Design the fixed anchor for a switch's toggle spring. The same part stops the rotor plate at both ends of its travel. Measure from the rear face of the 2 mm steel bracket that carries it.

| Item | Requirement |
|---|---|
| Bracket | 7.2 mm hole; 5 mm of free depth in front of the plate |
| Spring | 2.4 mm wire, hook 10.2 mm inside, line of pull 18.5 mm behind the bracket |
| Pull | 61 to 180 N, square to the post, swinging in direction as the switch turns |
| Rotor plate | lies 0.25 to 4.25 mm behind the bracket; its stop faces suit a 10 mm round |
| Stop load | 1.75 N m at 42 mm radius, with impact |
| Room behind | 27 mm to the case wall |
| Fitting | the hook is stretched over the free end |
| Quantity | 3,000 a year |

A round post suits a pull that changes direction, and it can be turned from 10 mm bar in one chucking. The bar's own diameter serves as the stop for the rotor plate. It also just passes through the spring's 10.2 mm hook, so the head needs no separate size.

- **Groove:** 7 mm diameter and 2.6 mm wide, centred at 18.5 mm. It holds the 2.4 mm wire on its line of pull, with a shoulder 1.5 mm high on either side.
- **Head:** 2.2 mm long beyond the groove, including a 1 mm chamfer that helps the hook over.
- **Stem:** 7 mm diameter and 3 mm long, so it stands 1 mm out of the bracket's front for a weld. The 10 mm shoulder seats on the rear face.

The stem is the weakest section. Bending there is 180 × 18.5 / (π × 7³ / 32) = 99 MPa, which S355 carries well. Post and bracket are zinc plated together after welding.

The model, in build123d:

```python
"""Spring post."""

from build123d import *

CUT = Mode.SUBTRACT
PITCH = 29
STACK = 2.5 * PITCH
PLATE = 2
POST_D, POST_STEM, GROOVE_D, GROOVE_W, TOGGLE_Y = 10, 7, 7, 2.6, 93
POST = (TOGGLE_Y - STACK - PLATE, PLATE + 1)
POST_HEAD = 3.5


def raised(sketch, z0, z1, draft=0, mode=Mode.ADD, on=Plane.XY, blend=0):
    """Extrudes a sketch from z0 to z1, narrowing by the draft, its far edges rounded by the blend."""
    solid = Solid.extrude_taper(sketch.face(), (0, 0, abs(z1 - z0)), draft) if draft else Solid.extrude(sketch.face(), (0, 0, abs(z1 - z0)))
    if blend:
        solid = solid.fillet(blend, solid.edges().group_by(Axis.Z)[-1])
    add(on.offset(z0) * (solid if z1 > z0 else solid.mirror(Plane.XY)), mode=mode)


def pegs(places, d, z0, z1, **how):
    """Round bosses or holes."""
    for place in places:
        with BuildSketch() as s, Locations(place):
            Circle(d / 2)
        raised(s.sketch, z0, z1, **how)


def make_post(groove, stem):  # both measured from the bracket's rear face: groove's centre to the rear, stem's end to the front
    with BuildPart() as p:
        pegs([(0, 0)], POST_D, 0, groove + POST_HEAD)
        chamfer(p.edges().sort_by(Axis.Z)[-1], 1)
        pegs([(0, 0)], POST_D, groove - GROOVE_W / 2, groove + GROOVE_W / 2, mode=CUT)
        pegs([(0, 0)], GROOVE_D, 0, groove + POST_HEAD)
        pegs([(0, 0)], POST_STEM, 0, -stem)
    return p.part


result = make_post(*POST)
```
